Just above the ankle bone, a brace has a steel hinge strip on each side that would press on the leg. A pad must cover it.

Seen from the side, from the ankle axis (x forward, y up):
- The strip is flat, 16 mm wide, and runs up to y = 70. Two round heads, 11 mm wide and 1.2 mm high, stand on it at y = 21 and 62.
- It lies in a pocket of the shell with a wall at x = -8.5 and a flat up to y = 75.
- The shell's hard front edge runs from (21, 13) to (24, 50).
- The foot's hinge half turns about the axis beside the pad. Its top reaches 10.2 mm from the axis and its lower corners 15.2 mm, and they may not rub.
- The foot turns 20° toes up and 30° toes down from neutral, and its stops lie 2.5° further on.
- Ahead of the hinge half, the foot's hard shell rises to a point, rounded to 2 mm about (20.7, -11) at neutral. Its upper edge falls back from there toward (12, -15). It turns with the foot, level with the 3 mm of the pad nearest the leg, and may not rub either.
- Between strip and leg there are about 10 mm.

It is worn over a sock for half an hour at a time, and gets replaced when worn. Four a year.

Soft foam, 6 mm thick, is knife-cut from sheet and glued to the strip. No die is worth making for four a year. Over the round heads 4.8 mm of foam is left, so the pad needs no holes there.

Its outline follows what is hard and what moves. At the back it stops at x = -6, inside the pocket's wall, and at the top at y = 74, just past the strip's end. At the front it runs to x = 31, some 8 mm beyond the shell's edge, so that the leg meets foam there instead of a corner.

Its lower edge is at y = 12, above the turning hinge half. Ahead of the hinge, a tail reaches down to about y = -2. The tail's rear edge stays 15.8 mm from the axis, outside the circle of the moving corners.

The foot shell's point sets the tail's length and its lower front edge. A tail down to y = -8, with the outline's corners at (18, -12) and (31, 10), would meet the point at about 4° of toes up, and overlap it by 2.2 mm at 20° and 2.4 mm at the stop. With these corners at (17, -6) and (31, 18), 1.5 mm is left at the stop.

The pad is flat and the same on both faces, so one outline serves both sides of the leg.

CAD program (CadQuery, mm):

```python
"""Ankle pad."""

import cadquery as cq

ANKLE_PAD_T = 6
ANKLE_PAD = [(-6, 12), (14, 12, 3), (17, -6, 2), (31, 18, 20), (31, 52, 30), (19, 74, 5), (-6, 74, 5)]


def prism(corners, height):
    """A prism through (x, y) corners; a third number rounds that corner."""
    body = cq.Workplane("XY").polyline([c[:2] for c in corners]).close().extrude(height)
    for x, y, *r in corners:
        if r:
            body = body.edges(cq.selectors.NearestToPointSelector((x, y, height / 2))).fillet(r[0])
    return body


result = prism(ANKLE_PAD, ANKLE_PAD_T)
```
